A greased plate turns the swing of a crank into the 11.9 mm stroke that closes (+y) or opens one deck of a transfer switch, and locks that deck open while the crank works elsewhere; 20,000 are needed a year. With the deck open and the shaft's axis as datum, a 7 mm crank pin at radius 12.5 closes the deck from -45 to 45 degrees (from x) and idles from 225 to 315; an 8 mm hexagonal shaft passes through, and frame plates 2 thick, with inner faces at x = ±17.2, have slots 3.05 high from y = -27.8 to 16.8 and from 20.7 to 39.8. Below hangs a rack 5 thick, with tenons 6 long, 31 apart, centred on x = 10.9, y = -6, and 3 mm above its shoulders runs the crank; from half stroke springs throw the plate ahead, up to 0.8 past each end, and the drive's 20 N m puts 20 / 0.0116 = 1720 N on it at half stroke, where the closing pin stands at 21 degrees and its lever is 11.6 mm.

All the motion is cut into one flat plate, so it is stamped. 16MnCr5 welds to the rack and is then case hardened, because the pin rubs on its edges under 1720 N. Grinding to 2.9 gives 0.15 of play in the slots.

- **Yoke:** its faces are 13.8 apart for a 7 mm pin. The 6.8 of play is the half stroke of 6.0 plus 0.8 of overrun, so the springs can run ahead.
- **Ramp:** at the end of closing, the flat face alone would leave the plate 1.7 short. A 45 degree ramp pushes it home.
- **Idle arc:** 7.3 wide at radius 12.5. The pin travels in it without moving the plate, and so locks the deck.
- **Ears:** two pairs, 38.2 across, run in the frame slots. The front pair is 31 long and leaves 2.85 of steel beside the yoke; without it only 0.8 would remain.
- **Shaft slot:** 9.8 wide, for 9.24 across the hexagon's corners.

There is also a 4 mm pilot hole.

CAD program (FreeCAD, mm):

```python
"""Slide. Drawn open. The yoke's play lets the springs run ahead of the crank pin from dead centre on; should they fail, the pin itself drives the blades clear
before it reaches 315 degrees, the switch's off position, and a welded pole stops it 20 degrees short of that. From there back to 225 the pin idles in the arc, which locks the deck open."""

import math

import FreeCAD as App
import Part
from FreeCAD import Vector

CORNER_R = 0.8
ROOT_R = 0.5
PLATE_CORNER = 2
PLAY = 0.1
FRAME_X = 17.2
FRAME_T = 2
CRANK_R = 12.5
CRANK_LEAD = 45  # its deck's quarter turn lies evenly about the pin's fastest travel
SLIDE_Z = 19
SLIDE_Y = (-32, 29.5)
SLIDE_EARS = [(-27, 4), (21.5, 27)]
SLIDE_GROUND, SLIDE_PLAY = 2.9, 0.15  # its thickness after grinding
YOKE, YOKE_RAMP = (-11.7, 2.1), 45  # the faces that open and close the deck; the ramp pushes it right home
IDLE_SLOT, YOKE_CORNER, SHAFT_SLOT, PILOT_HOLE, PILOT_AT = 7.3, 3, 9.8, 4, (0, 20)
RACK_X = 8.4
RACK_T = 5
RACK_TENON, RACK_TENON_PITCH = 6, 31
RACK_MODULE = 1.5
SECTOR_TEETH = 8
SECTOR_R = RACK_MODULE * SECTOR_TEETH / 2
TOGGLE_SWING = 57
STROKE = 2 * SECTOR_R * math.radians(TOGGLE_SWING)
OVERSWING = 8  # the buffers have so many degrees to stop the throw before steel meets steel
OVERTRAVEL = SECTOR_R * math.radians(OVERSWING)


def both(half):
    return (-half, half)


def about(middle, size):
    return (middle - size / 2, middle + size / 2)


def polar(radius, angle, centre=(0, 0)):
    return (centre[0] + radius * math.cos(math.radians(angle)), centre[1] + radius * math.sin(math.radians(angle)))


def at(point):
    return Vector(point[0], point[1], SLIDE_Z)


def patch(u, v):
    """Draws a block of the slide's thickness over two spans."""
    return Part.makeBox(u[1] - u[0], v[1] - v[0], SLIDE_GROUND, at((u[0], v[0])))


def prism(wire):
    return Part.Face(wire).extrude(Vector(0, 0, SLIDE_GROUND))


def arc(start, middle, end):
    return Part.Arc(at(start), at(middle), at(end)).toShape()


def upright(shape):
    """Finds the edges that run through the thickness."""
    return [e for e in shape.Edges if abs(e.CenterOfMass.z - SLIDE_Z - SLIDE_GROUND / 2) < 1e-4]


CRANK_PIN_AT = polar(CRANK_R, CRANK_LEAD)


def rack_tenons():
    return [about(y, RACK_TENON) for y in about(-STROKE / 2, RACK_TENON_PITCH)]


home = polar(IDLE_SLOT / 2, 90 + YOKE_RAMP, (CRANK_PIN_AT[0], CRANK_PIN_AT[1] - STROKE))
rise, side = math.tan(math.radians(YOKE_RAMP)), CRANK_R + IDLE_SLOT / 2 + PLAY
knee = (home[0] + (YOKE[1] - home[1]) / rise, YOKE[1])

# Yoke
points = [(0, YOKE[0]), (side, YOKE[0]), (side, YOKE[1]), knee, (0, home[1] - home[0] * rise)]
yoke = prism(Part.makePolygon([at(p) for p in points + points[:1]]))
yoke = yoke.makeFillet(YOKE_CORNER, [e for e in upright(yoke) if e.CenterOfMass.x > PLAY])

# Idle slot
start, end = 180 + CRANK_LEAD, 280 + CRANK_LEAD
middle = (start + end) / 2
inner, outer = about(CRANK_R, IDLE_SLOT)
idle_slot = prism(Part.Wire([
    arc(polar(outer, start), polar(outer, middle), polar(outer, end)),
    arc(polar(outer, end), polar(IDLE_SLOT / 2, end + 90, polar(CRANK_R, end)), polar(inner, end)),
    arc(polar(inner, end), polar(inner, middle), polar(inner, start)),
    arc(polar(inner, start), polar(IDLE_SLOT / 2, start - 90, polar(CRANK_R, start)), polar(outer, start)),
]))

# Shaft slot
low, high = about(-STROKE / 2, STROKE + 2 * OVERTRAVEL)
left, right = both(SHAFT_SLOT / 2)
shaft_slot = prism(Part.Wire([
    arc((left, low), (0, low - SHAFT_SLOT / 2), (right, low)),
    Part.LineSegment(at((right, low)), at((right, high))).toShape(),
    arc((right, high), (0, high + SHAFT_SLOT / 2), (left, high)),
    Part.LineSegment(at((left, high)), at((left, low))).toShape(),
]))

window = yoke.multiFuse([idle_slot, shaft_slot]).removeSplitter()
corner = Vector(math.sqrt(outer**2 - YOKE[0]**2), YOKE[0], SLIDE_Z + SLIDE_GROUND / 2)
window = window.makeFillet(YOKE_CORNER, [e for e in upright(window) if e.CenterOfMass.distanceToPoint(corner) < 0.01])

# Slide
blank = patch(both(FRAME_X - SLIDE_PLAY), SLIDE_Y)
blank = blank.makeFillet(PLATE_CORNER, upright(blank))
slide = blank.multiFuse([patch(both(FRAME_X + FRAME_T - PLAY), ears) for ears in SLIDE_EARS]).removeSplitter()
slide = slide.cut(window)
for tenon in rack_tenons():
    mortise = patch(about(RACK_X + RACK_T / 2, RACK_T + PLAY), about(sum(tenon) / 2, RACK_TENON + 2 * CORNER_R))
    slide = slide.cut(mortise.makeFillet(ROOT_R, upright(mortise)))
slide = slide.cut(Part.makeCylinder(PILOT_HOLE / 2, SLIDE_GROUND, at(PILOT_AT)))

result = slide.removeSplitter()
Part.show(result)
```
